- One of two supports that hold a robot arm's base plate 50 mm above the hull.
- The base plate is 186 mm long and 12 mm thick. Two M8 bolts, 148 mm apart and central in its length, come down through it, through this support, and into threaded bars in the hull.
- The two supports' bolt rows are 235 mm apart.
- The arm tilts the plate with up to 200 N m, so each support is pressed or relieved by about 850 N, besides the bolts' own clamping.
- The height must match between the two, or the arm leans.
- Outdoors; 20 a year.

The bolts' clamping force must pass straight down, or the base plate would bend between its bolts. A solid bar does this best: 50 mm high, 186 mm long like the plate, and 25 mm wide.

The two 9 mm holes run down the middle and leave 8 mm of metal on each side. At 850 N the bar is hardly loaded. Its width gives the plate a broad, flat seat.

A folded sheet bracket would be lighter, but it would give way under the bolts unless it had tubes welded in.

Flat bar of 6061-T6 comes in the right section, so the work is one saw cut, two holes and tumbling to take off the edges. Because the height is a face of the bar and not a sawn one, two pieces from the same bar match.

The part in build123d (millimetres):

```python
"""Riser cheek."""

from build123d import *

CLEAR = {2.5: 2.9, 3: 3.4, 4: 4.5, 5: 5.5, 6: 6.6, 8: 9, 10: 11, 12: 12.2, 16: 16.5}
BAR_Y = (-268, 230, 378)
RISER_HALF = 130
RISER_LENGTH = 186
RISER_WALL_H = 50
RISER_Y = (BAR_Y[1] + BAR_Y[2]) / 2
CHEEK_T = 25
RISER_BOLT_X = RISER_HALF - CHEEK_T / 2
RISER_BOLTS = [(sx * RISER_BOLT_X, y - RISER_Y) for sx in (-1, 1) for y in BAR_Y[1:]]
UP, DOWN = (Align.CENTER, Align.CENTER, Align.MIN), (Align.CENTER, Align.CENTER, Align.MAX)


def level(z):
    return Plane.XY.offset(z)


def drill(face, spots, d, depth):
    """Holes down from a face."""
    with Locations(*[face.location * Pos(x, y) for x, y in spots]):
        Cylinder(d / 2, depth, align=DOWN, mode=Mode.SUBTRACT)


with BuildPart() as part:
    Box(CHEEK_T, RISER_LENGTH, RISER_WALL_H, align=UP)
    drill(level(RISER_WALL_H), [(0, y) for _, y in RISER_BOLTS[:2]], CLEAR[8], RISER_WALL_H)

result = part.part
```
